This is the visible grille in the side wall of a mopping robot. A mist disc sprays out through it, and the owner pulls it out by hand, with the disc, for cleaning.
- Wall: leans 1.5°; flat in plan up to 7 mm before the grille's centre, then curved at R96.
- Recess in the wall: 53.3 x 23.3 mm, 1 mm deep, round a window of 49.4 x 21 mm.
- Behind it a tray is cemented on, open 47 x 18.6 mm inside and 1.5 mm deep behind the grille; the grille has to place it.
- A rubber ring, 13.4 mm inside and 18.8 mm outside, holds the disc on the grille's centre. Its free face stands 2.3 mm behind the wall's outside and must be pressed back by 0.3 mm.
- The mist leaves a 2 mm spot in the disc's middle and must not be blocked.
- A fingernail must find a hold for a pull of about 10 N.
- Wet in use; 100,000 a year.

The grille is a plate of 53 x 23 mm that follows the wall's curve, which leaves 0.15 mm of play all round. It is 1.3 mm thick in a recess of 1 mm, so it stands 0.3 mm proud.

Nine slots of 14 x 3.2 mm lie in three rows. The middle one is centred on the disc, so the 2 mm spot of mist has an open way out. The end slots give the fingernail its hold. The bars between the rows are 3 mm high, enough to carry four small pads that reach back to the rubber ring and press it by 0.3 mm, clear of the mist.

Four tongues, 1 mm thick, stand 1 mm out of the back, just inside the tray's long walls. They place the tray while the cement sets.

I mould it in red ABS, which cements well to an ABS tray. Slots, pads and tongues all point the same way, so the mould opens along them and needs no slide.

The model, in build123d:

```python
"""Spray insert. With the tray behind it, and the mist disc between them, it is the spray head: a fingernail in an end slot pulls it out with 10 N, and the disc with it.
It is drawn in its place on the robot: the origin lies on the floor under the robot's middle, X points out through the wall and Z up. The grille's centre is at Y 36, Z 37.5, where the wall's outside is at X 124.3."""

from build123d import *

DRAFT, SKIN_DRAFT = 0.6, 1.5
WIDTH, CORNER = 250, 96
HEIGHT, SHOULDER = 65, 14  # flat top
SEAM_Z = 20.5
STEP = 4.5
INSERT_Y, INSERT_Z, INSERT_W, INSERT_H, INSERT_R = 36, 37.5, 53, 23, 2
INSERT_SILL = 1
INSERT_SUNK = 1
INSERT_PROUD = 0.3
SLOT_L, SLOT_W, SLOT_PITCH, SLOT_ROWS = 14, 3.2, 16.3, 6.2
TRAY_WALL = 1.1
TRAY_PLAY = 0.1
WINDOW_X = 112
SEAT_X = 119
SEAT_T = 3
SEAT_SQUEEZE = 0.3
SEAT_PADS = (14.2, SLOT_ROWS)


def plan(inset=0, width=WIDTH, corner=CORNER):
    """The rounded square of the robot's body, drawn in by inset."""
    with BuildSketch(mode=Mode.PRIVATE) as outline:
        RectangleRounded(width - 2 * inset, width - 2 * inset, corner - inset)
    return outline.sketch


def patch(at, length, width, radius=0, turn=0):
    with BuildSketch(mode=Mode.PRIVATE) as outline:
        with Locations(at):
            RectangleRounded(length, width, radius, rotation=turn) if radius else Rectangle(length, width, rotation=turn)
    return outline.sketch


def draw(outline, z0, z1, mode=Mode.ADD, draft=DRAFT):
    """Stands the outline at z0 and draws it to z1, narrowing by the draft."""
    face = outline.face().moved(Pos(0, 0, z0))
    return extrude(face if (face.normal_at().Z > 0) == (z1 > z0) else -face, abs(z1 - z0), taper=draft, mode=mode)


def skin(inset, mode):
    """The solid within the shell's outside, drawn in by inset."""
    with BuildPart(mode=Mode.PRIVATE) as solid:
        draw(plan(inset), SEAM_Z, HEIGHT - inset, draft=SKIN_DRAFT)
        fillet(solid.edges().group_by(Axis.Z)[-1], SHOULDER - inset)
    return add(solid.part, mode=mode)


def insert_prism(inset, mode, sill=None, draft=0):
    """The insert's outline across the +X wall, drawn in by inset, or by sill above and below."""
    outline = patch((INSERT_Y, INSERT_Z), INSERT_W - 2 * inset, INSERT_H - 2 * (sill or inset), max(INSERT_R - inset, 0.5))
    return extrude(Plane.YZ.offset(WINDOW_X) * outline, WIDTH / 2 - WINDOW_X + 2, dir=(1, 0, 0), taper=draft, mode=mode)


with BuildPart() as plate:
    insert_prism(0, Mode.ADD)
    skin(INSERT_SUNK, Mode.SUBTRACT)
with BuildPart() as tongues:  # place the tray
    with BuildSketch(Plane.YZ.offset(WINDOW_X)):
        with Locations((INSERT_Y, INSERT_Z)):
            with GridLocations(2 * SLOT_PITCH, INSERT_H - 2 * (INSERT_SILL + TRAY_PLAY + TRAY_WALL) - 1.3, 2, 2):
                Rectangle(SLOT_L, 1)
    extrude(amount=WIDTH / 2 - WINDOW_X)
    skin(INSERT_SUNK + 1, Mode.SUBTRACT)
with BuildPart() as insert:
    add([plate.part, tongues.part])
    with BuildSketch(Plane.YZ.offset(SEAT_X + SEAT_T - SEAT_SQUEEZE)):  # pads on the bars press the disc's seat
        with Locations((INSERT_Y, INSERT_Z)):
            with GridLocations(*SEAT_PADS, 2, 2):
                Rectangle(2.2, 1.2)
    extrude(amount=STEP)
    skin(-INSERT_PROUD, Mode.INTERSECT)
    with BuildSketch(Plane.YZ.offset(WINDOW_X)):
        with Locations((INSERT_Y, INSERT_Z)):
            with GridLocations(SLOT_PITCH, SLOT_ROWS, 3, 3):
                SlotOverall(SLOT_L, SLOT_W)
    extrude(amount=WIDTH / 2, mode=Mode.SUBTRACT)

result = insert.part
```
